Each cabinet should carry a small coloured plate on its front door, on which the customer's mark can be printed later. 20,000 a year.

- It sits on a perforated steel sheet, 1.5 thick and powder coated, gently bowed to a radius of 2,400 about an upright axis.
- The sheet has hexagonal holes 11.5 across flats, with neighbours in a row 13.5 apart.
- It must find its place without a jig and must not turn.
- A flat field of at least 45 x 16 is needed for print.
- It carries no load, but hands and sleeves brush past it. Dry indoor air.

The holes in the sheet can do the locating. Two round pegs on the back, 27 apart, enter the two holes on either side of a middle one, so the badge can't turn. At 10.9 across they have 0.3 of play a side in the 11.5 hexagons, which also leaves room for paint. They are hollow, with a 1.5 wall, since solid ones would sink the printed face. Glue holds the badge.

The plate is an oval of 70 x 32, 3 thick. A 2 mm radius round its front edge lets sleeves slide over and still leaves a flat oval of 66 x 28, enough for the 45 x 16 field. Over 70 mm the bow falls away by only 35² / 4,800 = 0.26, so the back can be flat and the glue fills the rest.

I mould it in red ABS, which prints well. Everything draws straight off a parting line at the back.

The model, in FreeCAD:

```python
"""Badge."""

import FreeCAD as App
import Part
from FreeCAD import Vector

CELL, MESH_PITCH = 11.5, 13.5
BADGE = (70, 32)
BADGE_T = 3

outline = Part.Ellipse(Vector(0, 0, 0), BADGE[0] / 2, BADGE[1] / 2).toShape()
badge = Part.Face(Part.Wire([outline])).extrude(Vector(0, 0, BADGE_T))
top_edges = [e for e in badge.Edges if e.CenterOfMass.z > BADGE_T - 0.01]
badge = badge.makeFillet(2, top_edges)

# hollow pegs, which locate it in two hexagons
pegs = []
for x in (-MESH_PITCH, MESH_PITCH):
    base = Vector(x, 0, -3)
    peg = Part.makeCylinder(CELL / 2 - 0.3, 3, base)
    pegs.append(peg.cut(Part.makeCylinder(CELL / 2 - 1.8, 3, base)))

result = badge.multiFuse(pegs)
Part.show(result)
```
